This housing turns a sewer camera's zoom block and lamps 142.5° to either side between two fork arms. From the pan axis (x forward, z along the axis), the arms leave z ±32.5, and the fork's base is 57 mm behind. Pivot stems of 9.04 mm, 8.5 long, enter from both arms; the lower one is hollow and brings in the wires. The zoom block is 30 × 33 × 54 mm deep, with a flange 44.5 high. In front come a lens plate (M2.5 at y ±10, z ±28.7; O-ring track 39 × 50) and two 3 mm lamp bezels (M2.5 at y ±33.5, z ±25). Behind each bezel lie a round-ended lamp board, 35.5 × 15.5, and a gasket, 41.2 × 21.2 × 1.5. The lamps give off 7 W. A 3 mm stop pin reaches 2 mm in from below at x −19, and a 2 × 1 magnet faces down at x −30. Sewage, 3 m deep; 150 a year.

A round head fits the swing, so the outside is turned from aluminium bar: 94 mm across with a domed rear. The front face is at x 27; with a 3 mm bezel its corner swings at about 55 mm, inside the fork's 57. Flats milled at z ±32 leave 0.5 mm to each arm.

Fourteen grooves, 2 mm wide and 2.5 deep at 5 mm pitch, double the surface of the round sides, which sheds the lamps' heat into air or water.

The camera's room is 35 × 46 mm and 60 deep. Beside it are two lamp rooms, 7 mm deep, each with a step 1.2 deep that lets the 1.5 mm gasket be squeezed. A disc-shaped cut inside the wall joins each to the camera's room for the wires, out of the sealing face's way. The thinnest wall, under the first groove, is about 1 mm.

Bores of 9 mm grip the pivot stems. Below, an arc groove of 19 mm radius meets the stop pin just beyond 142.5°, and a small pocket holds the magnet. The finish is black anodising.

CAD program (CadQuery, mm):

```python
"""Head shell."""

from math import cos, radians, sin, sqrt, tan
import cadquery as cq

SIDES = (1, -1)  # left, right
PITCH = {2: 0.4, 2.5: 0.45, 3: 0.5, 4: 0.7, 5: 0.8, 6: 1, 8: 1.25, 10: 1, 12: 2}  # by thread diameter; only M2.5 is used here
MAGNET_D = 2
MAGNET_T = 1
BAY_R = 6.5
PAN_RANGE = 142.5
PAN_STOP_R = 19
PAN_HOME_X = -30
TRUNNION_STEM_D = 9
HEAD_R, HEAD_FLAT, HEAD_FACE, DOME_X, DOME_R = 47, 32, 27, -12, 41
RIB_PITCH, RIB_GAP, RIB_DEEP, RIB_COUNT, RIB_FIRST = 5, 2, 2.5, 14, 21
HEAD_ROOM, HEAD_ROOM_DEEP = (35, 46), 60
LENS_SCREWS = [(a * 10, b * 28.7) for a in SIDES for b in SIDES]
LAMP_Y = 33.5
LAMP_Z = 10
LAMP_DEEP = 7
BEZEL_SCREW_Z = 25
LAMP_ROOM_W = 17
GASKET_SEAT_W = 21.4
GASKET_SEAT = 1.2


def on_face(x=HEAD_FACE):
    """A workplane across the head at x, its local axes along y and z."""
    return cq.Workplane("YZ", origin=(x, 0, 0))


def tapped(places, d, engaged):
    """Blind threads in the front face for screws that enter so far."""
    deep = engaged + 1.7 * PITCH[d]
    core_r, core_deep = (d - PITCH[d]) / 2, deep + 2 * PITCH[d]
    tool = (
        cq.Workplane("XZ")
        .polyline([
            (0, 0), (d / 2, 0), (d / 2, -deep), (core_r, -deep),
            (core_r, -core_deep), (0, -core_deep - core_r / tan(radians(59))),
        ])
        .close()
        .revolve(360, (0, 0, 0), (0, 1, 0))
        .val()
    )
    return on_face().pushPoints(places).eachpoint(lambda loc: tool.moved(loc), True)


def polar(r, angle):
    return r * cos(radians(angle)), r * sin(radians(angle))


def arc_groove(r, wide, start, end, z, deep):
    """A round-ended groove along an arc, cut upwards from z."""
    middle = (start + end) / 2
    inner, outer = r - wide / 2, r + wide / 2
    return (
        cq.Workplane("XY", origin=(0, 0, z))
        .moveTo(*polar(outer, start))
        .threePointArc(polar(outer, middle), polar(outer, end))
        .tangentArcPoint(polar(inner, end), relative=False)
        .threePointArc(polar(inner, middle), polar(inner, start))
        .tangentArcPoint(polar(outer, start), relative=False)
        .close()
        .extrude(deep)
    )


def head_radius(x):
    return HEAD_R - DOME_R + sqrt(DOME_R ** 2 - min(x - DOME_X, 0) ** 2)


RIB_GROOVES = [(x, head_radius(x) - RIB_DEEP) for x in (RIB_FIRST - RIB_GAP - k * RIB_PITCH for k in range(RIB_COUNT))]  # rear edge, floor radius
WIRE_SLOT_D, WIRE_SLOT_Y, WIRE_SLOT_X = 25, 14, (HEAD_FACE - 5.8, HEAD_FACE - 2.8)


def make_head_shell():
    # domed profile with rib grooves
    rear = DOME_X - DOME_R
    dome_mid = (DOME_X - DOME_R * cos(radians(45)), HEAD_R - DOME_R + DOME_R * sin(radians(45)))
    profile = (
        cq.Sketch()
        .segment((rear, HEAD_R - DOME_R), (rear, 0))
        .segment((rear, 0), (HEAD_FACE, 0))
        .segment((HEAD_FACE, 0), (HEAD_FACE, HEAD_R))
        .segment((HEAD_FACE, HEAD_R), (DOME_X, HEAD_R))
        .arc((DOME_X, HEAD_R), dome_mid, (rear, HEAD_R - DOME_R))
        .assemble()
        .push([(x + RIB_GAP / 2, r + HEAD_R / 2) for x, r in RIB_GROOVES])
        .rect(RIB_GAP, HEAD_R, mode="s")
        .reset()
    )
    head = cq.Workplane("XY").placeSketch(profile).revolve(360, (0, 0, 0), (1, 0, 0))

    # flattened above and below
    head = head.intersect(on_face(rear).rect(2 * HEAD_R + 2, 2 * HEAD_FLAT).extrude(HEAD_FACE - rear))

    # room for the camera
    head = head.cut(on_face().rect(*HEAD_ROOM).extrude(-HEAD_ROOM_DEEP).edges("|X").fillet(BAY_R))

    # lamp rooms, gasket seats and wire slots
    for wide, deep in ((LAMP_ROOM_W, LAMP_DEEP), (GASKET_SEAT_W, GASKET_SEAT)):
        head = head.cut(
            on_face()
            .pushPoints([(s * LAMP_Y, 0) for s in SIDES])
            .slot2D(2 * LAMP_Z + wide, wide, 90)
            .extrude(-deep)
        )
    head = head.cut(
        on_face(WIRE_SLOT_X[0])
        .pushPoints([(s * WIRE_SLOT_Y, 0) for s in SIDES])
        .circle(WIRE_SLOT_D / 2)
        .extrude(WIRE_SLOT_X[1] - WIRE_SLOT_X[0])
    )

    # trunnion bores, chamfered at both mouths
    stem_r, lead = TRUNNION_STEM_D / 2, 0.4
    head = head.cut(
        cq.Workplane("XZ")
        .polyline([
            (0, -HEAD_FLAT), (stem_r + lead, -HEAD_FLAT), (stem_r, lead - HEAD_FLAT),
            (stem_r, HEAD_FLAT - lead), (stem_r + lead, HEAD_FLAT), (0, HEAD_FLAT),
        ])
        .close()
        .revolve(360, (0, 0, 0), (0, 1, 0))
    )

    head = head.cut(tapped(LENS_SCREWS, 2.5, 4.5))
    head = head.cut(tapped([(s * LAMP_Y, t * BEZEL_SCREW_Z) for s in SIDES for t in SIDES], 2.5, 5))

    # the magnet lies under a skin of epoxy
    head = head.cut(
        cq.Workplane("XY", origin=(PAN_HOME_X, 0, -HEAD_FLAT))
        .circle((MAGNET_D + 0.1) / 2)
        .extrude(MAGNET_T + 0.2)
    )
    return head.cut(arc_groove(PAN_STOP_R, 3.2, 180 - PAN_RANGE - 1, 180 + PAN_RANGE + 1, -HEAD_FLAT, 3))


result = make_head_shell()
```
